This open-backed tray turns the housing of a current transformer from its yoke into one leg, holds liquid epoxy until it sets, and then insulates at 660 V. Measured from the outer corner, the limbs are 25 mm wide and 32 mm deep, with an outer radius of 12. Seams lie 41 mm along each limb. The next trays start 0.6 past the seam, with openings rebated 1.5 deep, inset 1.05 at the sides and 1.0 at the front. Staples 10 x 3 mm bridge each seam's rim. Their two prongs, 1.6 wide, 1 thick and 7 long, lie in the walls' inner faces, 4.1 either side of the seam.

Inside, a core 18 mm wide lies 9 mm from the leg's outer face, 8 from the yoke's and 7.5 from the front; its bend has a 14 mm outer radius. A cap needs a pocket 14.5 x 12 x 27 mm at the corner. A 5.85 mm knurled sleeve passes the pocket's floor, 5.5 from the leg's outer face. Its 7 mm flange is cemented over the hole, which keeps the resin in. A 14 x 22 mm label goes on the yoke's outer face. V-0 plastic; 20,000 a year.

The tray must be tight to resin, cementable and V-0, so it is injection-moulded in PC-ABS V0, with the core drawn from the open back. Side walls are 2.2 mm and the front 2.1, with 0.5° of draft.

Each end runs 0.6 past its seam at the bottom of a groove. A lip 1.4 long and half the wall thick follows, which fits the neighbour's rebate with 0.05 for cement. Notches in the rims take the staples.

The pocket's floor and inner wall are 2 mm thick. Its inner corner is bevelled by 5.2, because a square one would run into the core's bend. The sleeve's hole is 6 mm, just enough for the knurl. Two studs, 2.4 mm across at the tip, hold the core 7.5 off the front so that resin flows under it.

The label's recess is 15 x 24 and just under 1 mm deep, between pocket and seam. An L-shaped groove marks the front. Slides form the lips, pocket and recess.

The model, in build123d:

```python
"""Upper corner left, drawn upside down: from the outer corner at the origin the yoke runs along -x and the leg up along z."""

import math
from functools import cache
from build123d import *

LIMB, DEPTH = 25, 32
WALL, FLOOR, DRAFT = 2.2, 2.1, 0.5
CORNER, OUTER_R, WINDOW_R, EDGE_R = 41, 12, 10, 1
SHORT_SPAN = 20
LONG_SPAN = 30
UPPER_COLLAR = 11
GROOVE_W = 1.2
GROOVE_DEEP = 0.5
PANEL_INSET, PANEL_END, PANEL_DEEP = 5.1, 4, 0.5
PANEL_OUTER_R, PANEL_INNER_R, PANEL_END_R = 8, 11.5, 4
SLOT_X = 22
SLOT_Z = 2.9
SLOT_W = 14
SLOT_H = 2.6
SLOT_WALL = 1.5
RECESS_X, RECESS_W, RECESS_L, RECESS_DEEP = 28, 15, 24, 1
KEY_L, KEY_H, PLAY = 10, 3, 0.1
PRONG_X, PRONG_W, PRONG_T, PRONG_L = 4.1, 1.6, 1, 7
LIP_L = 1.4
BUTT = GROOVE_W / 2  # trays meet at the edge of a groove
STUD_D, STUDS = 2.4, [(20, 13), (13.5, 36)]  # the core rests on these
SPAN = LONG_SPAN + 2 * SHORT_SPAN
HALF_L = SPAN / 2 + CORNER
UPPER_H = CORNER + UPPER_COLLAR
MID = DEPTH / 2
LEAN = math.tan(math.radians(DRAFT))
POCKET_X, POCKET_Z, POCKET_W = 14.5, 12, 27
POCKET_BEVEL = 5.2
POCKET_WALL = 2
CLOSE_INSET = 5.5
SLEEVE_HOLE = 6  # in the pocket's floor; it passes the raised crests of the sleeve's knurl
CORE_W, CORE_Y = 18, 16.5
REAR = Plane.XZ.offset(-DEPTH)
FROM_START = (Align.CENTER, Align.MIN)
UPWARD = (Align.CENTER, Align.CENTER, Align.MIN)


def limb_section(inset, front):
    """Across a limb, with its draft: inset from both walls, from y = front to the rim."""
    half = LIMB / 2 - inset
    narrow = half - LEAN * (DEPTH - front)
    with BuildSketch() as section:
        Polygon((front, -narrow), (DEPTH, -half), (DEPTH, half), (front, narrow), align=None)
        fillet(section.vertices().group_by(Axis.X)[0], EDGE_R)
    return section.sketch


def half_outline(inset):
    """The U of a half at the rim, with its legs left long."""
    with BuildSketch() as outline:
        with Locations((0, inset)):
            RectangleRounded(2 * (HALF_L - inset), 4 * CORNER, OUTER_R - inset, align=FROM_START)
        with Locations((0, LIMB - inset)):
            RectangleRounded(2 * (HALF_L - LIMB + inset), 4 * CORNER, WINDOW_R + inset, align=FROM_START, mode=Mode.SUBTRACT)
        Rectangle(4 * HALF_L, UPPER_H + LIMB / 2, align=FROM_START, mode=Mode.INTERSECT)
    return outline.sketch


def pocket_outline(grow=0, bevel=POCKET_BEVEL):
    """The cap's pocket from the front, measured from the housing's outer corner."""
    x, z = POCKET_X + grow, POCKET_Z + grow
    with BuildSketch() as outline:
        Polygon((-WALL, -WALL), (x, -WALL), (x, z - bevel), (x - bevel, z), (-WALL, z), align=None)
    return outline.sketch


@cache
def groove():
    """Cutter for the groove that runs round a limb at each seam."""
    with BuildPart() as cutter:
        with BuildSketch(Plane.YZ):
            add(limb_section(-GROOVE_DEEP, -GROOVE_DEEP))
            add(limb_section(GROOVE_DEEP, GROOVE_DEEP), mode=Mode.SUBTRACT)
        extrude(amount=GROOVE_W, both=True)
        with BuildSketch(Plane.XZ.offset(GROOVE_DEEP)):
            Rectangle(GROOVE_W, 2 * LIMB)
        extrude(amount=-DEPTH - 2 * GROOVE_DEEP, taper=DRAFT, mode=Mode.INTERSECT)
    return cutter.part


@cache
def lip_end():
    """Cutter for a tray's end, with +x outward: it leaves the seam's groove, and past that a lip round the inside."""
    with BuildPart() as cutter:
        Box(2 * (BUTT + LIP_L), 3 * DEPTH, LIMB + WALL, align=(Align.MIN, Align.CENTER, Align.CENTER))
        for wall, floor, length in (GROOVE_DEEP, GROOVE_DEEP, BUTT), (WALL / 2, FLOOR / 2, BUTT + LIP_L):
            with BuildSketch(Plane.YZ):
                add(limb_section(wall, floor))
            extrude(amount=length, mode=Mode.SUBTRACT)
        add(groove())
    return cutter.part


KEY_PLACES = [Pos(0, DEPTH, -LIMB / 2), Pos(0, DEPTH, LIMB / 2) * Rot(0, 180, 0)]


@cache
def key_seats():
    """Cutter for the two keys of a seam: a notch in each rim, and grooves for the prongs."""
    with BuildPart() as seat:
        with BuildSketch(Plane.XZ):
            with Locations((0, WALL / 2)):
                Rectangle(KEY_L + 2 * PLAY, 2 * WALL)
        extrude(amount=KEY_H)
        with BuildSketch(Plane.XZ.offset(KEY_H)):
            with Locations((-PRONG_X, WALL), (PRONG_X, WALL)):
                Rectangle(PRONG_W + 3 * PLAY, 2 * (PRONG_T + PLAY))
        extrude(amount=PRONG_L + PLAY, taper=DRAFT)
    return [place * seat.part for place in KEY_PLACES]


@cache
def resin_room(upper):
    """The inside of a half's tray, less the walls round the cap pockets or foot slots, and the core's studs."""
    with BuildPart() as room:
        with BuildSketch(REAR):
            add(half_outline(WALL))
            with BuildSketch(mode=Mode.PRIVATE) as lump:
                with Locations((-HALF_L, 0)):
                    if upper:
                        add(pocket_outline(POCKET_WALL, POCKET_BEVEL + POCKET_WALL / 2))
                    else:
                        with Locations((SLOT_X, 0)):
                            RectangleRounded(SLOT_W + 2 * SLOT_WALL, 2 * (SLOT_Z + SLOT_WALL) + SLOT_H, SLOT_WALL)
                mirror(about=Plane.YZ)
            add(lump.sketch, mode=Mode.SUBTRACT)
        extrude(amount=DEPTH - FLOOR)
        draft([f for f in room.faces() if abs(f.normal_at().Y) < 0.5], REAR, DRAFT)
        fillet(room.faces().sort_by(Axis.Y)[0].edges(), EDGE_R)
        with BuildSketch(Plane.XZ.offset(CORE_W / 2 - CORE_Y)):
            with Locations([(side * (HALF_L - x), z) for x, z in STUDS for side in (-1, 1)]):
                Circle(STUD_D / 2)
        extrude(amount=CORE_Y - CORE_W / 2, taper=-2, mode=Mode.SUBTRACT)
    return room.part


def panel_outline():
    """The outer edge of the L-shaped groove on a corner's front."""
    near, far, end = PANEL_INSET, LIMB - PANEL_INSET, CORNER - PANEL_END
    corners = [(near, near), (end, near), (end, far), (far, far), (far, end), (near, end)]
    with BuildSketch() as panel:
        Polygon(*corners, align=None)
        for spot, radius in zip(corners, [PANEL_OUTER_R, PANEL_END_R, PANEL_END_R, PANEL_INNER_R, PANEL_END_R, PANEL_END_R]):
            fillet(panel.vertices().sort_by_distance(spot)[0], radius)
    return panel.sketch


CORNER_SEAMS = [Pos(CORNER, 0, LIMB / 2), Pos(LIMB / 2, 0, CORNER) * Rot(0, -90, 0)]


def corner_tray(upper):
    """A corner about its outer edge: the yoke runs along x, the leg along z."""
    with BuildPart() as tray:
        with BuildSketch(REAR):
            with Locations((HALF_L, 0)):
                add(half_outline(0))
        extrude(amount=DEPTH)
        draft([f for f in tray.faces() if abs(f.normal_at().Y) < 0.5], REAR, DRAFT)
        fillet(tray.faces().sort_by(Axis.Y)[0].edges(), EDGE_R)
        add(Pos(HALF_L, 0, 0) * resin_room(upper), mode=Mode.SUBTRACT)
        Box(2 * (CORNER + BUTT + LIP_L), 4 * DEPTH, 2 * (CORNER + BUTT + LIP_L), mode=Mode.INTERSECT)
        with Locations(CORNER_SEAMS):
            add([lip_end(), *key_seats()], mode=Mode.SUBTRACT)
        with BuildSketch(Plane.XZ):
            add(panel_outline())
            add(offset(panel_outline(), -GROOVE_W, mode=Mode.PRIVATE), mode=Mode.SUBTRACT)
        extrude(amount=-PANEL_DEEP, mode=Mode.SUBTRACT)
    return tray.part


@cache
def cap_pocket():
    """Cutter for the cap's pocket, the sleeve's hole and the label's recess."""
    with BuildPart() as cutter:
        with BuildSketch(Plane.XY.offset(POCKET_Z)):
            with Locations((0, MID)):
                Rectangle(2 * (POCKET_X - LEAN * POCKET_Z), POCKET_W)
        extrude(amount=-POCKET_Z - WALL, taper=-DRAFT)
        with BuildSketch(REAR):
            add(pocket_outline())
        extrude(amount=DEPTH, mode=Mode.INTERSECT)
        with Locations((CLOSE_INSET, MID)):
            Cylinder(SLEEVE_HOLE / 2, POCKET_Z + POCKET_WALL + 1, align=UPWARD)
        with Locations((RECESS_X, MID)):
            Box(RECESS_W, RECESS_L, 2 * RECESS_DEEP)
    return cutter.part


@cache
def make_upper_corner_right():
    with BuildPart() as corner:
        add(corner_tray(True))
        add(cap_pocket(), mode=Mode.SUBTRACT)
    return corner.part


result = mirror(make_upper_corner_right(), Plane.YZ)
```
